Design the first segment of an artificial middle finger, 500 a year. Datum: knuckle axis; x to the tip, z to the back of the hand.

- Knuckle: 9 mm wide, radius 5. Its pivot is a shoulder screw, 3 x 14 with an M2 end and a 5.4 mm head.
- Next segment: 10.7 mm wide, on a 3 mm pin at x 39. A spring there pushes a leg up at z 5.3, 7.4 mm behind the pin.
- A 2 mm thick link crosses the middle plane from (5.5, 5.5) to (41.5, -6.5).
- Drive: a link 8.8 mm wide pulls a pin of 2.5 x 14 mm at (9, -9.5). Its other end, 11 mm away at (-1.9, -11), is locked when the motor rests. A knock must still be able to fold the finger 40 degrees shut.

The knuckle turns from -8 to 82 degrees. Worst loads: 430 N at the drive pin, or 44 N sideways 81 mm from the knuckle. It is knocked daily and has no glove.

Two neighbours sit between cheeks and a link crosses the middle, so the segment is a double fork with a bridge on the back. Stainless steel 316 stands knocks and sweat with thin cheeks. They curve all over, so investment casting gives the form and only the holes are finished afterwards.

The fork is 9.4 mm wide at the knuckle and 11.1 mm at the middle joint. The bridge's underside lies at z 5.3, where the spring's leg bears.

For the knock, the drive pin runs in a slot from (9, -9.5) to (16, -6), 2.7 mm wide and slightly bowed. With the finger folded 40 degrees, the slot's far end is again 11 mm from the locked pivot, so that pivot need not move: the link only swings down about it, by 28 degrees. The pin bears over 2.3 mm in each cheek: 430 N gives 37 MPa of bearing pressure.

The screw's shoulder seats at y -7.7 and reaches 1.6 mm into the far cheek, so it works in double shear. The joint pin's hole is 2.98 mm, a press fit.

The model, in CadQuery:

```python
"""Proximal long."""

import math
import cadquery as cq

LENGTH = 39  # knuckle to middle joint
CRANK, SLOT_END, SLOT_BOW = (9, -9.5), (16, -6), 0.4  # the drive pin, and how far it slides when the finger is pushed shut
FORK_GAP = 9.4
JOINT_GAP = 11.1
EAR_R, AXLE_HEAD_Y, AXLE_SEAT_D = 5, 7.7, 5.8
AXLE_SHOULDER = 14
AXLE_THREAD_D = 2
AXLE_D = 3
CRANK_PIN_D = 2.5
PRESS = 0.02


def wrap(*circles):
    """The outline that runs anticlockwise round circles (u, v, r): r = 0 is a corner, a negative r a hollow."""
    def spot(c, a):
        return (c[0] + c[2] * math.cos(a), c[1] + c[2] * math.sin(a))

    pairs = list(zip(circles, circles[1:] + circles[:1]))
    normals = [math.atan2(b[1] - a[1], b[0] - a[0]) - math.acos((a[2] - b[2]) / math.dist(a[:2], b[:2])) for a, b in pairs]
    path = cq.Workplane("XZ").moveTo(*spot(circles[0], normals[-1]))
    for k, (a, b) in enumerate(pairs):
        start, end, way = normals[k - 1], normals[k], math.copysign(1, a[2])
        if a[2]:
            middle = start + way * (way * (end - start) % math.tau) / 2
            path = path.threePointArc(spot(a, middle), spot(a, end))
        path = path.lineTo(*spot(b, end))
    return path.close()


def section(x, half, z0, z1, above, below, mid):
    """The outline across x, widest at mid. above, below: 2 an ellipse, 6 nearly square."""
    edges = []
    for high, power in ((z1 - mid, above), (z0 - mid, below)):
        turns = [k * math.pi / 400 for k in range(401)]
        rise = [abs(math.sin(t)) ** (2 / power) if 0 < k < 400 else 0 for k, t in enumerate(turns)]
        fine = [cq.Vector(x, half * math.copysign(abs(math.cos(t)) ** (2 / power), math.cos(t)), mid + high * r) for t, r in zip(turns, rise)]
        run = [0]
        for a, b in zip(fine, fine[1:]):
            run.append(run[-1] + (b - a).Length)
        points = [fine[0]]
        for k in range(1, 12):
            s = run[-1] * k / 12
            i = max(j for j, r in enumerate(run) if r <= s)
            points.append(fine[i] + (fine[i + 1] - fine[i]) * ((s - run[i]) / (run[i + 1] - run[i])))
        points.append(fine[-1])
        ways = [cq.Vector(0, 0, math.copysign(run[-1] / 12, way * high)) for way in (1, -1)]
        edges.append(cq.Edge.makeSpline(points, tangents=ways, parameters=list(range(13)), scale=False))
    return cq.Wire.assembleEdges(edges)


def even(rows, count):
    """Rows at even steps, on curves that pass through the given ones and never overshoot them."""
    steps = [math.hypot(b[0] - a[0], b[1] - a[1]) for a, b in zip(rows, rows[1:])]
    rates = [[(v - u) / h for u, v in zip(a, b)] for a, b, h in zip(rows, rows[1:], steps)]
    slopes = [rates[0], *([2 * p * q / (p + q) if p * q > 0 else 0 for p, q in zip(a, b)] for a, b in zip(rates, rates[1:])), rates[-1]]
    out = []
    for i in range(count):
        s, k = i * sum(steps) / (count - 1), 0
        while k < len(steps) - 1 and s > steps[k]:
            s, k = s - steps[k], k + 1
        t, h = s / steps[k], steps[k]
        out.append([(1 + 2 * t) * (1 - t) ** 2 * a + t * (1 - t) ** 2 * h * p + t * t * (3 - 2 * t) * b + t * t * (t - 1) * h * q for a, b, p, q in zip(rows[k], rows[k + 1], slopes[k], slopes[k + 1])])
    return out


def body(rows, count):
    """A smooth solid along x, through rows of (x, half width, top)."""
    wires = [section(x, w, -17, top, 3, 4, -1) for x, w, top in even(rows, count)]
    return cq.Workplane(obj=cq.Solid.makeLoft(wires))


def proximal_gap(length):
    """What lies between the cheeks of a proximal segment, under and beside its bridge."""
    side = [(-9, -30), (length + 9, -30), (length + 9, 12), (length - 5.6, 12), (length - 5.6, 5.3), (16, 5.3), (13.5, 6), (13.5, 12), (-9, 12)]
    joint = [(length - 11, -30), (length + 9, -30), (length + 9, 12), (length - 5.6, 12), (length - 5.6, 3.5), (length - 11, 3.5)]
    gap = cq.Workplane("XZ").polyline(side).close().extrude(FORK_GAP / 2, both=True)
    return gap.union(cq.Workplane("XZ").polyline(joint).close().extrude(JOINT_GAP / 2, both=True))


def drive_slot():
    return (
        cq.Workplane("XZ")
        .moveTo(*CRANK)
        .sagittaArc(SLOT_END, -SLOT_BOW)
        .offset2D((CRANK_PIN_D + 0.2) / 2)
        .extrude(11, both=True)
    )


def bore(d, start, end):
    """A round cutter along y, on the knuckle axis."""
    return cq.Workplane("XZ", origin=(0, end, 0)).circle(d / 2).extrude(end - start)


def proximal_casting(length):
    rows = [(-7, 9, 7.4), (2, 8.8, 7.6), (length - 14, 6.8, 7.6), (length - 4, 8.1, 7.4), (length + 7, 8, 7.2)]
    profile = wrap((0, 0, EAR_R), (3.8, -7, -2), (*CRANK, 3.2), (16.5, -7, 3.4), (length - 7.5, -8, -3), (length, 0, EAR_R), (length - 4.1, 6.5, -1.5), (length - 5.6, 10, 0), (18, 10, 0), (6.6, 10.2, -6))
    return (
        profile.extrude(11, both=True)
        .intersect(body(rows, count=12))
        .cut(proximal_gap(length))
        .cut(drive_slot())
        .cut(bore(AXLE_SEAT_D, -12, -AXLE_HEAD_Y))
    )


part = proximal_casting(LENGTH)

# For a shoulder screw through a fork: reamed in line through one cheek and into the other, which is tapped beyond.
part = part.cut(bore(AXLE_D, -12, AXLE_SHOULDER - AXLE_HEAD_Y)).cut(bore(AXLE_THREAD_D, 0, 12))

result = part.cut(cq.Workplane("XZ").center(LENGTH, 0).circle((AXLE_D - PRESS) / 2).extrude(11, both=True))
```
